This tub slides out of a robot's rear with dust and mop water. x left, y rear, z above floor.

- Bay: x ±105.2, front y 58.3, stops at y 62, corners cut 23.6 mm, rear radius 175, z 12 to 60.
- 300 ml dust in front, 250 ml water behind.
- Inlet: x ±52, z 27 to 39.
- Tank lid: welded on at z 56.8.
- Dust lid: 3 mm pins at y 107.4, z 55.2; catches outside the front, x ±77, z 46.5.
- Latch: 32 x 9 mm at y 158, spring foot z 30; finger tray 28 mm wide at z 37, reaching the rear, sinks 2.5 mm.
- Pump: 12 mm, upright, dry, (-88, 134), foot z 21.3. Two 4 mm hoses cross at z 50.8; one feeds the mop at (-58, 137.5).
- Mop plate: 3 x 5 mm pegs at (±72, 102); hooks 6.4 mm wide at x ±70, z 20 in front, and x ±8, y 165 below.
- 30,000 yearly.

One open-topped ABS moulding holds everything, since ABS welds tightly to a lid of the same plastic. Outer walls are 2.2 mm and lean 0.6 degrees.

A partition at y 111.5 parts dust from water. The tank covers about 79 cm² and is 42 mm deep, some 330 ml; the dust room keeps about 340 ml under its lid and filter. A thinner wall at x -72 fences off the pump, which stands in a round socket. The hoses cross that wall in a notch in its rim, open at the top so that they can be laid in and sealed. A spigot with a 1.2 mm hole leads water through the floor.

The latch has its own well with a spring post, and a notch in the rear wall lets its finger tray move. Shallow notches in the rim take the lid's pins, and two lips on the front hold its catches.

Inlet and front hook pockets face the same way, so one slide forms them all.

The part in build123d (millimetres):

```python
"""Bin."""

import math
from build123d import *

SIDES = (1, -1)  # left, right


def paired(*points):
    """Each point on the left, then on the right."""
    return [(s * x, y) for x, y in points for s in SIDES]


WALL = 2.0
THIN = 1.6
DRAFT, SLIM, SHUT = 1.0, 0.6, 3.5  # usual draft, that of tall walls, and that of edges along which the mould's halves shut
COVE = WALL / 2
THIN_COVE = THIN / 2
PLAY = 0.2
BOSS = 6.2
LEAD_IN = 0.3
BODY_R, HEIGHT = 175, 80
BIN_X, BIN_Y, BIN_R, BIN_CHAMFER, BIN_Z, BIN_WALL = 104.4, 62, 174.6, 20.4, (12.1, 56.8), 2.2
PARTITION_Y = 111.5
PARTITION_T = 2.4
PUMP_WALL_X = -72
TANK_WALL = 1.2
ROOM_R = 2  # the upright corners of the bin's rooms
LID_HINGE = (PARTITION_Y - 4.1, 55.2)
LID_PIN_D = 3
LID_SKIRT_Z = 49.2
LID_CATCH_X = 77
LID_CATCH = (10, 1.15)
LID_CATCH_Z = 46.5
LID_LIP = 0.8
BARB = 0.55  # of the lid's catches and the mop's hooks
INLET_X, INLET_Z = 52, (27, 39)
LATCH = (32, 9)
LATCH_Y = 158
LATCH_TRAVEL = 2.5
LATCH_POST_Z = 30
PUMP, PUMP_AT = (12, 20, 15, 12), (-88, 134)  # motor, its length, head, its length
PUMP_PORT_Y = (-3.5, 3.5)
TUBE_NOTCH = (13, 9.5)
NOZZLE, NOZZLE_SPIGOT = (-58, PUMP_AT[1] + PUMP_PORT_Y[1]), (3.1, 7)
MOP_PEGS = paired((72, 102))
MOP_PEG = (3, 5)
MOP_HOOKS, MOP_HOOK = [(70, BIN_Y + 0.4, 20), (8, 165, BIN_Z[0] + BIN_WALL)], (6.4, 1.2)  # the edges of the bin that they catch, on the left


def pad(x0, x1, y0, y1, r=0):
    with BuildSketch() as sketch:
        with Locations(((x0 + x1) / 2, (y0 + y1) / 2)):
            RectangleRounded(abs(x1 - x0), abs(y1 - y0), r) if r else Rectangle(abs(x1 - x0), abs(y1 - y0))
    return sketch.sketch


def pads(points, length, width, r=0):
    with BuildSketch() as sketch:
        with Locations(*points):
            RectangleRounded(length, width, r) if r else Rectangle(length, width)
    return sketch.sketch


def discs(points, d):
    with BuildSketch() as sketch:
        with Locations(*points):
            Circle(d / 2)
    return sketch.sketch


def disc(d, at=(0, 0)):
    return discs([at], d)


def outline(points, r=0):
    anticlockwise = sum(a[0] * b[1] - a[1] * b[0] for a, b in zip(points, [*points[1:], points[0]])) > 0
    with BuildSketch() as sketch:
        Polygon(*(points if anticlockwise else points[::-1]), align=None)
        if r:
            fillet(sketch.vertices(), r)
    return sketch.sketch


def rounded(shape, near, r):
    """The sketch with those of its corners rounded that lie nearest the points."""
    with BuildSketch() as sketch:
        add(shape)
        fillet([sketch.vertices().sort_by_distance((*p, 0))[0] for p in near], r)
    return sketch.sketch


def eased(shape, r):
    """The sketch with all its sharp corners rounded."""
    edges = shape.face().outer_wire().order_edges()
    return rounded(shape, [tuple(b @ 0)[:2] for a, b in zip(edges, [*edges[1:], edges[0]]) if (a % 1).get_angle(b % 0) > 5], r)


def grown(shape, by):
    with BuildSketch() as sketch:
        add(shape)
        if by:
            offset(amount=by, kind=Kind.INTERSECTION)
    return sketch.sketch


def drafted(sketch, z0, z1, draft=0, end=0):
    """The sketch at z0, extruded to z1 and narrowing on the way by draft; end rounds the edges of its far face."""
    solids = [Solid.extrude(Pos(0, 0, z0) * face, (0, 0, z1 - z0)) for face in sketch.faces()]
    if draft:
        root = Plane((0, 0, z0), z_dir=(0, 0, z1 - z0))
        solids = [solid.draft([f for f in solid.faces() if abs(f.normal_at().Z) < 0.5], root, draft) for solid in solids]
    if end:
        solids = [solid.fillet(end, solid.faces().sort_by(Axis.Z)[-1 if z1 > z0 else 0].edges()) for solid in solids]
    return Part(solids)


def coved(body, z, way, r):
    """What of the body stands out of a face at z, with a fillet round its root; way points out of the face."""
    ground = drafted(disc(4 * BODY_R), z, z - way * HEIGHT)
    whole = ground + body
    roots = [edge for edge in whole.edges().filter_by_position(Axis.Z, z - 0.001, z + 0.001) if edge.length < 4 * BODY_R]
    return (whole.solid().fillet(r, roots) - ground).solids()


def turned(profile):
    """A profile of (r, z) points, or its sketch, revolved about z."""
    sketch = outline(profile) if isinstance(profile, list) else profile
    return Part([Solid.revolve(Plane.XZ * face, 360, Axis.Z) for face in sketch.faces()])


def extruded_y(sketch, y0, y1):
    """A sketch in (x, z), extruded from y0 to y1."""
    return Plane.XZ.location * drafted(sketch, -y0, -y1)


def boss(sketch, z0, z1, draft=0, end=0, root=0):
    body = drafted(sketch, z0, z1, draft, end)
    add(coved(body, z0, math.copysign(1, z1 - z0), root) if root else body.solids())


def pocket(sketch, z0, z1, draft=0, end=0):
    add(drafted(sketch, z0, z1, draft, end).solids(), mode=Mode.SUBTRACT)


def cut(shape):
    add(shape.solids(), mode=Mode.SUBTRACT)


def lead_in(points, d, z, way, size=LEAD_IN):
    """Chamfers the mouths of bores at z; way points out of them."""
    add([Solid.make_cone(d / 2 - 0.1, d / 2 + size, size + 0.1, Plane((x, y, z - way * (size + 0.1)), z_dir=(0, 0, way))) for x, y in points], mode=Mode.SUBTRACT)


def nose(points, d, z, way, size=LEAD_IN):
    """Chamfers the ends of pegs and spigots at z; way points the way they stand."""
    chip = turned([(d / 2 - size, 0), (d / 2 + 0.1, 0), (d / 2 + 0.1, -way * (size + 0.1))]).solid()
    add([Pos(x, y, z) * chip for x, y in points], mode=Mode.SUBTRACT)


def bay_plan(x, y, corner, by=0):
    return grown(outline([(x - corner, y), (x, y + corner), (x, BODY_R + 20), (-x, BODY_R + 20), (-x, y + corner), (corner - x, y)]), by)


def bin_plan(by=0):
    plan = bay_plan(BIN_X + by, BIN_Y - by, BIN_CHAMFER + 0.6 * by) & disc(2 * (BIN_R + by))
    return rounded(plan, paired((BIN_X, 140)), 4 + by)


BIN_FLOOR = BIN_Z[0] + BIN_WALL
THUMB_Z = 37
THUMB_W = 28


def latch_room(by=0):
    return pads([(0, LATCH_Y)], LATCH[0] + 1 + 2 * by, LATCH[1] + 1 + 2 * by, 1.5 + by)


def bin_rooms(by=0, r=0):
    """Dust, water and pump; r rounds their corners."""
    inner, wall = bin_plan(-BIN_WALL + by), TANK_WALL - by
    rear = inner & pad(-BODY_R, BODY_R, PARTITION_Y + PARTITION_T - by, BODY_R)
    latch = pad(-LATCH[0] / 2 - 0.5 - wall, LATCH[0] / 2 + 0.5 + wall, LATCH_Y - LATCH[1] / 2 - 0.5 - wall, BODY_R + 9, 1 + wall)
    rooms = (inner & pad(-BODY_R, BODY_R, 0, PARTITION_Y + by), (rear & pad(PUMP_WALL_X + wall, BODY_R, 0, BODY_R)) - latch, rear & pad(-BODY_R, PUMP_WALL_X + by, 0, BODY_R))
    return [eased(room, r + by) if r else room for room in rooms]


def bin_front_cuts(beyond=0):
    """The inlet, and the pockets that the mop's front hooks catch in."""
    x, edge, z = MOP_HOOKS[0]
    return extruded_y(pad(-INLET_X, INLET_X, *INLET_Z, 3), BIN_Y - beyond, BIN_Y + 3) + extruded_y(pads(paired((x, z + 2)), MOP_HOOK[0] + 1, 4), BIN_Y - beyond, edge + BARB + 0.4)


def bin_notches():
    """The latch's finger tray slides in one; the dust lid's trunnions lie in the others, above its seal."""
    thumb, seat = THUMB_W / 2 + 1.9, LID_PIN_D + 2 * PLAY
    return [drafted(pad(-thumb, thumb, LATCH_Y, BIN_R + 3), BIN_Z[1], THUMB_Z - LATCH_TRAVEL, SHUT), drafted(pads(paired((BIN_X - 1, LID_HINGE[0])), 4, seat), BIN_Z[1], LID_HINGE[1] - (LID_PIN_D + PLAY) / 2, SHUT)]


low, high = BIN_Z
thumb, (hook_x, hook_y, _) = pad(-THUMB_W / 2 - 0.7, THUMB_W / 2 + 0.7, LATCH_Y, BODY_R), MOP_HOOKS[1]
with BuildPart() as tub:
    boss(bin_plan(), high, low, SLIM)
    boss(pads(paired((LID_CATCH_X, BIN_Y)), LID_CATCH[0] - 2, 2 * LID_LIP), high, LID_CATCH_Z, SLIM)  # the dust lid catches under these
    for room in bin_rooms(0, ROOM_R):
        pocket(room, high, BIN_FLOOR, SLIM, BIN_WALL / 2)
    pocket(bin_rooms()[0] & pad(-BODY_R, BODY_R, LID_HINGE[0], BODY_R), high, LID_SKIRT_Z - 1, SLIM)  # square corners where the dust lid's heel swings
    pocket(rounded(latch_room() + (thumb & bin_plan(-BIN_WALL)), paired((THUMB_W / 2, BIN_R)), ROOM_R), high, BIN_FLOOR, SLIM, COVE)
    for notch in bin_notches():
        cut(notch)
    cut(bin_front_cuts())
    boss(disc(7, (0, LATCH_Y)), BIN_FLOOR, LATCH_POST_Z, SLIM, root=0.6)
    boss(disc(3.4, (0, LATCH_Y)), LATCH_POST_Z, LATCH_POST_Z + 3, DRAFT)
    pocket(disc(3.8, (0, LATCH_Y)), low, LATCH_POST_Z - THIN, SLIM)
    boss(disc(PUMP[0] + 3, PUMP_AT), BIN_FLOOR, BIN_FLOOR + 10, SLIM, root=COVE)  # the pump's socket
    pocket(disc(PUMP[0] + 0.15, PUMP_AT), BIN_FLOOR + 7, high)
    pocket(disc(PUMP[0] - 1.5, PUMP_AT), BIN_FLOOR + 7, BIN_FLOOR, DRAFT, COVE)
    lead_in([PUMP_AT], PUMP[0] + 0.15, BIN_FLOOR + 10, 1, 0.5)
    boss(disc(NOZZLE_SPIGOT[0], NOZZLE), BIN_FLOOR, BIN_FLOOR + NOZZLE_SPIGOT[1], DRAFT)  # for a 2.5 x 4 hose
    nose([NOZZLE], NOZZLE_SPIGOT[0] - 0.3, BIN_FLOOR + NOZZLE_SPIGOT[1], 1, 0.25)
    pocket(disc(1.2, NOZZLE), low, high)
    pocket(pads([(PUMP_WALL_X, PUMP_AT[1])], 6, TUBE_NOTCH[0]), high, high - TUBE_NOTCH[1], DRAFT)
    boss(discs(MOP_PEGS, BOSS), BIN_FLOOR, low + MOP_PEG[1] + 2.5, DRAFT, root=THIN_COVE)
    pocket(discs(MOP_PEGS, MOP_PEG[0] + PLAY), low, low + MOP_PEG[1] + 0.7, SLIM)
    lead_in(MOP_PEGS, MOP_PEG[0] + PLAY, low, -1, 0.5)
    pocket(pads(paired((hook_x, hook_y - 1.4)), MOP_HOOK[0] + 1, 2.8), low, BIN_FLOOR)  # the mop's rear hooks come up under the finger tray

result = tub.part
```
